A tracked robot's side guard has to stand clear of the moving track, and three of these supports carry it on each side of the hull. Taking the hull's outer face as zero, the support starts at a 20.3 mm hole in the 8 mm steel side plate and ends against the guard's inner face at 188 mm, where an M6 countersunk screw comes through 8 mm of guard and reaches 12 mm further in. A shove on the guard's far end puts up to 400 N across the outer end and 700 N along the axis, in water, mud and heat; 600 are needed a year.

The support is a cantilever, so the section at the hull decides its diameter. 400 N at 188 mm is 75 N m; on a 25 mm round bar that gives 75,200 / 1,534 = 49 MPa. The 20 mm peg, which takes the load to the weld inside the plate, is the weaker section: 75,200 / 785 = 96 MPa, still far below the yield of S355. The same steel as a hull plate also welds to it without trouble.

It is turned from bar in one chucking per end. A 20 mm peg, 8 mm long, drops into the plate's hole and ends flush with its inside, so the post locates itself and can be welded tight from within. The 25 mm shoulder sits on the outer face and sets the guard's distance without a jig.

The outer end has a blind M6 thread 14 mm deep, 2 mm more than the screw uses. Being blind, it opens no way for water into the hull.

CAD program (CadQuery, mm):

```python
"""Guard post."""

import cadquery as cq

HULL_X = 240
HULL_WALL = 8
WELD_PEG = 20
TRACK_X = 345
TRACK_W = 150
LUG_W = 26
WHEEL_GROOVE = 36
GUARD_GAP = 3  # to the edge of a track that has run outward as far as its lugs let it
GUARD_X = TRACK_X + (TRACK_W + WHEEL_GROOVE - LUG_W) / 2 + GUARD_GAP

post_d = 25
edge = 0.5

# M6 thread, plain, at its major diameter
tap = 6
pitch = 1
thread = 14

peg = (
    cq.Workplane("XY", origin=(0, 0, -HULL_WALL))
    .circle(WELD_PEG / 2)
    .extrude(HULL_WALL)
    .faces("<Z")
    .chamfer(edge)
)

result = (
    cq.Workplane("XY")
    .circle(post_d / 2)
    .extrude(GUARD_X - HULL_X)
    .faces("<Z or >Z")
    .chamfer(edge)
    .union(peg)
    .faces(">Z")
    .workplane()
    .hole(tap - pitch, thread + 3 * pitch)
    .faces(">Z")
    .workplane()
    .hole(tap, thread)
)
```
